When a breaker's closing spring is fully wound, its charging motor must stop. Your piece turns with the Ø20 cam shaft, on a 6 x 6 key, and works a microswitch.

The switch's steel leaf stands directly below the shaft, 52.6 mm from the axis when free. It switches at 53.8 and likes to be pressed 2.4 in all. The leaf is 5 wide; the switch's case begins 59.6 from the axis.

The leaf must be held pressed for nearly the whole turn. It must drop after the spring's dead centre but before the shaft comes to rest, 8° later, and stay free at rest. At rest the key points level to the rear. The underside then moves toward the front.

Along the shaft there is 8.5 mm, between a bearing and a flywheel. The leaf presses with a few newtons. We make 200 drives a year.

A disc with one notch does it. Its rim is 110 mm across, which presses the leaf by 55 - 52.6 = 2.4 mm and stays 4.6 mm off the switch's case.

The notch is 4 mm deep, so the leaf comes fully free. At rest it reaches from 8 mm in front of the leaf to 14 mm behind. The front edge is the one that passes first: 8 mm on a 55 mm radius is 8.4°, about at dead centre. The leaf still needs a few degrees to slide in as far as its switching point, and so drops between dead centre and rest.

The load is tiny, and steel slides well on dry acetal. The disc is milled from 8 mm sheet, since 200 a year don't pay for a mould. Acetal sheet is sold too thick, by up to about 1 mm, and there is only 0.5 mm to spare along the shaft: the disc is faced to 8 mm. Its keyway is broached.

CAD program (build123d, mm):

```python
"""Cut-off cam."""

from functools import cache
from build123d import *

CUT = Mode.SUBTRACT
KEYWAY_W = 6.05
KEYWAY_TOP = 12.8
SHAFT_D = 20
CUT_OFF_D, CUT_OFF_T, CUT_OFF_NOTCH = 110, 8, (-8, 14, 4)  # the notch: from, to, deep


def prism(sketch, z0, z1, plane=Plane.XY, mode=Mode.ADD):
    """A sketch extruded from z0 to z1 along the plane's normal."""
    extrude(plane.offset(z0) * sketch, amount=z1 - z0, dir=plane.z_dir, mode=mode)


def circles(d, points=((0, 0),)):
    with BuildSketch() as sketch:
        with Locations(*points):
            Circle(d / 2)
    return sketch.sketch


def rectangles(w, h, r=0, points=((0, 0),), turn=0):
    with BuildSketch() as sketch:
        with Locations(*points):
            if r:
                RectangleRounded(w, h, r, rotation=turn)
            else:
                Rectangle(w, h, rotation=turn)
    return sketch.sketch


def rod(d, z0, z1, points=((0, 0),), plane=Plane.XY):
    prism(circles(d, points), z0, z1, plane)


def holes(d, z0, z1, points=((0, 0),), plane=Plane.XY):
    prism(circles(d, points), z0, z1, plane, CUT)


def keyed_bore(z0, z1):
    """The bore of a hub on the cam shaft, for a 6 x 6 key of DIN 6885."""
    holes(SHAFT_D, z0, z1)
    prism(rectangles(KEYWAY_TOP, KEYWAY_W, points=[(KEYWAY_TOP / 2, 0)]), z0, z1, mode=CUT)


@cache
def make_cut_off_cam():
    """The shaft's axis is z; at rest x points to the rear and y up. The rim holds the motor's switch on. The leaf drops into the notch
    2.5 to 5.5 degrees past dead centre, while the spring already turns the shaft ahead of the motor; the switch then shorts the motor,
    which stops within a degree."""
    start, end, deep = CUT_OFF_NOTCH
    with BuildPart() as cam:
        rod(CUT_OFF_D, 0, CUT_OFF_T)
        prism(rectangles(end - start, 2 * deep, 3, [((start + end) / 2, -CUT_OFF_D / 2)]), 0, CUT_OFF_T, mode=CUT)
        keyed_bore(0, CUT_OFF_T)
    return cam.part


result = make_cut_off_cam()
```
